- Closes one side of a camera crane's electrical cabinet and carries its power inlet, stop button and two motor cable glands.
- Seen from inside; datum: the opening's middle and its sill. The opening is 300 wide, between posts with M5 threads at x = ±160, z = 34, 216 and 398.
- The roof's underside is at z = 428, and it overhangs the posts' outer faces by 11 mm. A 3 mm foam strip hangs behind the panel's top edge.
- Inlet connector at (−80, 148): body 80 × 32 through the panel, four M4 screws at 108 × 44.
- 22 mm fittings: button (90, 348), glands (70, 206) and (0, 288).
- Showers; mains inside, so the panel must be earthed. It comes off for service.
- Two a year.

A flat sheet is enough, since posts on both sides back it. I take 2 mm 5052, laser-cut and painted: stiff enough for a hand on the stop button, and 9 mm inside the roof's edge, so that drips fall clear.

It is 336 mm wide and laps each post by 18 mm. Its foot stands 2 mm above the sill and its top 4 mm under the roof, so it lifts straight off. The top screws, 26 mm below the edge, draw it onto the foam.

The connector gets an 84 × 36 window, 2 mm clear all round, and the fittings 22.5 mm holes. One more 5.5 mm hole, at (0, 48), takes an earth stud, on a spot kept bare of paint. It sits low, where the strap has slack when the panel is laid down. At two a year every opening is cut in the same laser run, without punches.

The part in build123d (millimetres):

```python
"""Inlet panel, seen from inside, with its outer face on z = 0. x runs from the opening's middle, and y up from the floor: the sill is at y = 352."""

from build123d import *

CLEAR = {3: 3.4, 4: 4.5, 5: 5.5, 6: 6.6, 8: 9, 10: 11, 12: 13.5, 16: 17.5}
BEAM_H = 130
BEAM_Z = 22
LEDGE_H = 20
LEDGE_Z = BEAM_Z + BEAM_H
SEAT_DEPTH = 2
BEAM_TOP = LEDGE_Z + LEDGE_H - SEAT_DEPTH
BLOCK_H = 36
BLOCK_TOP = BEAM_TOP + BLOCK_H
STEP_DEPTH = 4
DECK_Z = BLOCK_TOP - STEP_DEPTH
DECK_T = 20
DECK_TOP = DECK_Z + DECK_T
OUTRIGGER_H = 130
OUTRIGGER_TOP = DECK_TOP + OUTRIGGER_H
PANEL_T, PANEL_W, PANEL_TOP, PANEL_SCREW_X, PANEL_SCREW_Z = 2, 336, 776, 160, (386, 568, 750)
PANEL_FOOT = OUTRIGGER_TOP + 2
INLET_AT, INLET_HOLES, INLET_WINDOW = (-80, 500), (108, 44), (84, 36)  # the inlet's middle (x, y), its screws' spacing and its window
BUTTON_AT, GLANDS_AT, PANEL_HOLE = (90, 700), [(70, 558), (0, 640)], 22.5
PANEL_EARTH = (0, 400)


def corners(a, b=None, about=(0, 0)):
    return [(about[0] + x * a / 2, about[1] + y * (b or a) / 2) for x in (-1, 1) for y in (-1, 1)]


def mirrored(edge):
    """A closed outline from its right-hand edge."""
    return [*edge, *[(-x, y) for x, y in reversed(edge)]]


def drill(d, places, face=Plane.XY, depth=None):
    """Holes from a face of the piece being built, through all if no depth is given."""
    with Locations(face), Locations(*places):
        Hole(d / 2, depth)


def outline(points, radius=0):
    with BuildSketch(mode=Mode.PRIVATE) as sketch:
        Polygon(*points, align=None)
        if radius:
            fillet(sketch.vertices(), radius)
    return sketch.sketch


def plate(sketch, thickness):
    extrude(sketch, thickness, dir=(0, 0, 1))


PANEL_HOLES = [(s * PANEL_SCREW_X, z) for s in (-1, 1) for z in PANEL_SCREW_Z]


def side_panel():
    plate(outline(mirrored([(PANEL_W / 2, PANEL_FOOT), (PANEL_W / 2, PANEL_TOP)]), 3), PANEL_T)
    drill(CLEAR[5], [*PANEL_HOLES, PANEL_EARTH])


with BuildPart() as panel:
    side_panel()
    with BuildSketch():
        with Locations(INLET_AT):
            RectangleRounded(*INLET_WINDOW, 3)
    extrude(amount=PANEL_T, mode=Mode.SUBTRACT)
    drill(CLEAR[4], corners(*INLET_HOLES, INLET_AT))
    drill(PANEL_HOLE, [BUTTON_AT, *GLANDS_AT])

result = panel.part
```
